Two cheeks carry the folding platform a truck driver stands on. Datum: pivot axis; x towards the truck, z up.

- Pivot shaft: 20 mm, kept from turning by a tongue with an M6 screw at (0, -24).
- The lowered platform lands on a 20 mm pressed pin at (-32.8, -52.8), pushing it down and towards the truck.
- The truck's steel front, slightly curved, lies 30 to 31 mm behind the axis and ends 43 mm above it.
- A floor plate joins the cheeks with its underside at z = -84. A 14 mm stop bar joins them at (13, 35).
- The platform's hinge arm, 15 mm thick, runs 1 mm from the inner face. Its tread sweeps past 104 mm from the axis, above and in front.
- Load: 120 kg at the platform's edge gives 5 kN on the stop pin and 4.5 kN on the pivot.
- Quantity: 300 a year.

The shaft loads the cheek in its own plane. The stop pin also bends it, as the hinge arm lands 16 mm from the plate's middle: 5 kN there make 80 N m. A flat plate still does the job: S235, 15 mm thick, laser-cut, with the bores finished to 20 mm. On 20 x 15 mm the stop pin's 5 kN is 17 MPa, and the 80 N m add 6 x 80,000 / (20 x 15²) = 107 MPa at the hole's mouth. That is about 124 MPa in all, half of S235's yield of 235 MPa. In the 70 mm of plate under the pin the 80 N m give about 30 MPa.

The rear edge is straight, 126 mm long, and is welded to the truck's front. The curve leaves at most about 1 mm to fill. It ends 0.5 mm below the front's top edge.

The stop pin's hole has only 5 mm of metal in front of it, but the force points down and back, where the plate is solid. The pin's outer end, as it tips, presses up and forward, where 20 mm remain. Above and in front of the pivot, where the shaft pulls, at least 29 mm remain. The front corners are rounded and stay inside the tread's sweep. Lead-ins of 0.6 mm help the pins start, and the 6 mm hole stands for the M6 thread that holds the tongue's screw: drill it 5 mm and tap it.

The part in CadQuery (millimetres):

```python
"""Hinge cheek."""

import cadquery as cq

Z = cq.Vector(0, 0, 1)
NOSE_X = -632
NOSE_R = 2100
PIN_D = 20
PIVOT = (-657, 237)
HINGE_Y, HINGE_T = 152.5, 15
KNUCKLE_EDGE = ((-33, 19), (-62, 68))  # lands on the stop pins
LEAD_IN = 0.6


def down_stop():
    """Centre of the 20 mm pins that the lowered platform lands on."""
    (a, b), (c, d) = KNUCKLE_EDGE
    way = cq.Vector(b - d, c - a, 0).normalized()
    centre = cq.Vector(-b, a, 0) + way * 22 + Z.cross(way) * 10
    return (centre.x, centre.y)


back = NOSE_X + (HINGE_Y - HINGE_T / 2) ** 2 / (2 * NOSE_R) - PIVOT[0] - 0.05
rounded = [(-12, 51, 25), (-48, 0, 30), (-48, -62, 15), (-26, -84, 10)]

cheek = (
    cq.Workplane("XZ")
    .polyline([(back, 42.5), *[(x, z) for x, z, _ in rounded], (back, -84)])
    .close()
    .extrude(HINGE_T / 2, both=True)
)
cheek = (
    cheek.copyWorkplane(cq.Workplane("XZ", origin=(0, -HINGE_T / 2, 0)))
    .pushPoints([(0, 0), down_stop()])
    .hole(PIN_D)
    .edges("%CIRCLE")
    .chamfer(LEAD_IN)
    .pushPoints([(0, -24)])
    .hole(6)
)
for x, z, radius in rounded:
    cheek = cheek.edges("|Y").edges(cq.selectors.NearestToPointSelector((x, 0, z))).fillet(radius)

result = cheek
```
